We need the pin that pushes a nail machine's moving die onto the wire. Distances run outward from the wire's axis, with the dies shut.

- Die: its back is at 45 mm, with an M10 thread 15 deep. The pin must also pull it open.
- Die block: a 14 mm bore guides the pin up to the block's face at 70.
- Return spring: 25 outside, 15 inside, standing on that face. It must be 45 long when shut, and then pushes outward with 1.5 kN.
- Grip lever: its 40 mm hub turns about an axis at 140, 29 below the pin. Its bolt, crowned at 90 mm radius, presses on the pin's end with 16.5 kN.
- Room: 18 mm below the pin's axis; from 110 outward a slot 30 wide, whose walls rise to 8 mm below the axis from 116 on.

The pin slides about 1.35 mm, 763 times a minute, in oil. Fitters must be able to tighten it with a spanner. Yearly need: 120.

The pin ends at 140 mm, right over the lever's axis. There the bolt's crown moves along the pin and not across it, so it rolls on the flat end and doesn't rub. The contact pressure is estimated at 1,700 N/mm², still to be tested, so that end is hardened.

I turn the pin from 42CrMo4, then grind its end and shank. The shank is 13.95 mm, for a running fit in the 14 mm bore. Its shoulder seats on the die, so the M10 thread carries none of the grip. Of the 16.5 kN the spring takes 1.5, and the rest presses on that ring with 15,000 / 74 mm² = 202 N/mm².

A 26 mm collar, 70 mm from the shoulder, seats the spring and gives it its 45 mm. Beyond the collar the pin drops to 14 mm, because the lever's hub comes up to 9 mm below the axis: the pin passes it with 2 mm to spare.

With flats on the collar, for a 24 mm spanner, the pin couldn't be tightened in its block. The spanner's head is about 50 mm wide and reaches some 25 below the axis, but the slot's walls stand only 8 below it, and two flats need nearly half a turn between grips. So the pin has its two flats on the 14 mm end, 10 mm apart, from 124 to 134 mm. On the bench, while the lever is out, the head of a 10 mm spanner, about 24 wide, turns within the slot, and its handle swings half a turn above the walls. Between the flats the pin still has 127 mm², which carry the 16.5 kN with 130 N/mm², and its last 6 mm stay round for the bolt's crown.

The part in OpenSCAD (millimetres):

```openscad
// Push pin. Its hardened flat end lies over the lever's pivot, so the grip bolt rolls on it and doesn't rub.
// z counts outward from the shoulder, which seats on the die's back, 45 mm from the wire's axis.

$fn = 96;

PLAY = 0.05;  // running fits
HEAD_FILLET = 0.8;
PITCH = 1.5;  // M10
DIE_L = 45;
GRIP_PIVOT = [140, -29];
PUSH_PIN_D = 14;
PUSH_PIN_L = GRIP_PIVOT[0] - DIE_L;
PUSH_COLLAR = [70, 76];
PUSH_COLLAR_D = 26;
PUSH_FLATS = 10;  // across the two on the pin's end; beside the collar a spanner has no room
PUSH_FLATS_Z = [79, 89];
SIDES = [-1, 1];  // of the two spanner flats
eps = 0.01;

// Points of an arc, from one angle to the other.
function arc(centre, radius, from, to, steps = 24) =
    [for (i = [0 : steps])
        let (a = from + (to - from) * i / steps)
        centre + radius * [cos(a), sin(a)]];

// A turned thread, with its relief under the shoulder.
function stud(d, length, pitch) =
    let (root = d / 2 - 0.7 * pitch)
    [[0, -length], [root, -length], [d / 2, 0.7 * pitch - length],
     [d / 2, -2 * pitch], [root, -2 * pitch], [root, 0]];

r = (PUSH_PIN_D - PLAY) / 2;
rim = PUSH_COLLAR_D / 2;
under = PUSH_COLLAR[0];
over = PUSH_COLLAR[1];
over_fillet = 2;

module pin() {
    difference() {
        rotate_extrude()
            polygon(concat(
                stud(10, 12, PITCH),
                [[r, 0]],
                arc([r + HEAD_FILLET, under - HEAD_FILLET], HEAD_FILLET, 180, 90),
                [[rim, under], [rim, over]],
                arc([PUSH_PIN_D / 2 + over_fillet, over + over_fillet], over_fillet, 270, 180),
                [[PUSH_PIN_D / 2, PUSH_PIN_L], [0, PUSH_PIN_L]]
            ));

        // spanner flats
        for (s = SIDES)
            translate([-rim, s > 0 ? PUSH_FLATS / 2 : -rim - eps, PUSH_FLATS_Z[0]])
                cube([2 * rim, rim - PUSH_FLATS / 2 + eps, PUSH_FLATS_Z[1] - PUSH_FLATS_Z[0]]);
    }
}

pin();
```
